Hollow shaft of a robot joint: it carries the motor's rotor and drives the gear's cam. Positions are from the gear-side face of the front bearing, positive toward the brake.
- Bearings 30 × 42 × 7 at 0 to 7 and 44.5 to 51.5 mm.
- Gear side: lip seal for a 28 mm track at −9 to −2; cam with a 26 mm bore, pressed on at −29 to −17; small seal on 25 mm at −34 to −30.
- Rotor ring, 36 mm bore, bonded on at 12.5 to 39.5.
- Brake: a star clamped at 54.8 by a 450 N spring for a 27 mm shaft, backed by a retaining ring at 58.5 to 59.7. An encoder hub with a 27 mm bore closes the end at 63.1.
- An 18 mm tube passes through, turning separately.
- The shaft enters the front bearing from the motor side; the seal follows from the gear side.
- 3,030 rpm, 2.2 N m; the brake slips at 2.7 N m. Grease at the gear end.
- 9,000 a year.

The order of assembly sets the profile. The shaft goes through the front bearing gear end first, and the seal is then slipped on from that end. So the diameters fall toward the gear: 30 at the bearing, 28 at the seal, 26 at the cam, 25 at the foot. The seal's track passes the bearing untouched, and the seal's lip clears the cam's seat.

Behind the front bearing a 32 mm step locates its inner ring, and a 38.9 mm collar stops the rotor. The rotor's seat is 35.94 mm, which leaves 0.06 for adhesive. The cam's seat is 0.04 oversize for its press fit.

A 22 mm bore gives the tube 2 mm a side. The wall is thinnest at the foot, 1.5 mm. At the ring's groove it is 1.8 mm, and 450 N gives only about 3 MPa there.

It is turned from 42CrMo4, and bearing seats and seal tracks are ground. At 3,030 rpm the lip runs at 4.4 m/s on the 28 mm track, which would wear soft steel. So both seal tracks are induction-hardened to at least 55 HRC first, and then plunge-ground, to leave no spiral marks that pump grease past the lip.

The model, in CadQuery:

```python
"""Large motor shaft. z is its axis, positive toward the brake; the front bearing's gear-side face, the brief's zero, lies at z = -28."""

import cadquery as cq

spline_z, spline_w, race_w, brim_t, wave_w, web_t = -58, 10, 19.5, 3.5, 12, 4
shaft_d, shaft_bore, track_d, cam_d, journal_d, bearing_w = 30, 22, 28, 26, 27, 7
groove_d, clip_t = 25.6, 1.2
foot_d, foot_seal_w = 25, 4
stator_z, rotor_bore, can_top = -13.5, 36, 19.5
plate_t, spigot, clutch_gap = 3.5, 3, 2.2

TUBE_BEARING_W = 4
PRESS = 0.02
TIGHT = 0.04
BOND = 0.06
LEAD_IN = 0.4
PLATE_POST = 10
BOARD_T = 1.6
STAR_LIFT = 3.8
STAR_T = 1.5
BRACKET_H = 4.5

race_z = spline_z + spline_w
seat_z = race_z + race_w + brim_t  # the gear's brim lies here
web_top = seat_z + web_t
neck_z = web_top - bearing_w  # floor of the front bearing's seat
pocket_z = spline_z - foot_seal_w  # floor of the inner seal's seat
plate_z = can_top - spigot
plate_top = can_top + plate_t
star_z = plate_top + STAR_LIFT
clip_z = star_z + STAR_T + clutch_gap
board_z = plate_top + PLATE_POST
board_top = board_z + BOARD_T
ring_z = board_top + BRACKET_H + 2
tube_bearing_z = ring_z - 1 - TUBE_BEARING_W
shaft_top = tube_bearing_z - 1


def motor_shaft_section():
    """It steps down toward the gear, so that the seal's track passes the front bearing untouched, and the seal passes the cam's seat."""
    track, relief = track_d / 2, neck_z - 1.5
    bore, journal, seat, rotor = shaft_bore / 2, (cam_d + TIGHT) / 2, (shaft_d + PRESS / 2) / 2, (rotor_bore - BOND) / 2
    step, head, foot, cam = shaft_d / 2 + 1, (journal_d - PRESS) / 2, pocket_z + 0.5, spline_z + 1
    low, high = clip_z - 0.1, clip_z + clip_t
    return cq.Workplane("XZ").polyline([
        (bore, foot),
        (foot_d / 2 - LEAD_IN, foot), (foot_d / 2, foot + LEAD_IN),
        (foot_d / 2, cam - 0.5), (journal, cam + LEAD_IN),
        (journal, cam + wave_w),
        (track - 0.3, cam + wave_w), (track, cam + wave_w + 0.3),
        (track, relief), (seat, neck_z),
        (seat, web_top), (step, web_top),
        (step, web_top + 1), (rotor + 1.5, web_top + 1),
        (rotor + 1.5, stator_z - 2), (rotor, stator_z - 2),
        (rotor, plate_z - 1 - 0.2), (rotor - 0.2, plate_z - 1),
        (step, plate_z - 1), (step, plate_z),
        (seat, plate_z),
        (seat, star_z - 0.2), (seat - 0.2, star_z),
        (head, star_z),
        (head, low), (groove_d / 2, low), (groove_d / 2, high), (head, high),
        (head, shaft_top - 0.3), (head - 0.3, shaft_top),
        (bore, shaft_top),
    ]).close()


result = motor_shaft_section().revolve(360, (0, 0), (0, 1))
```
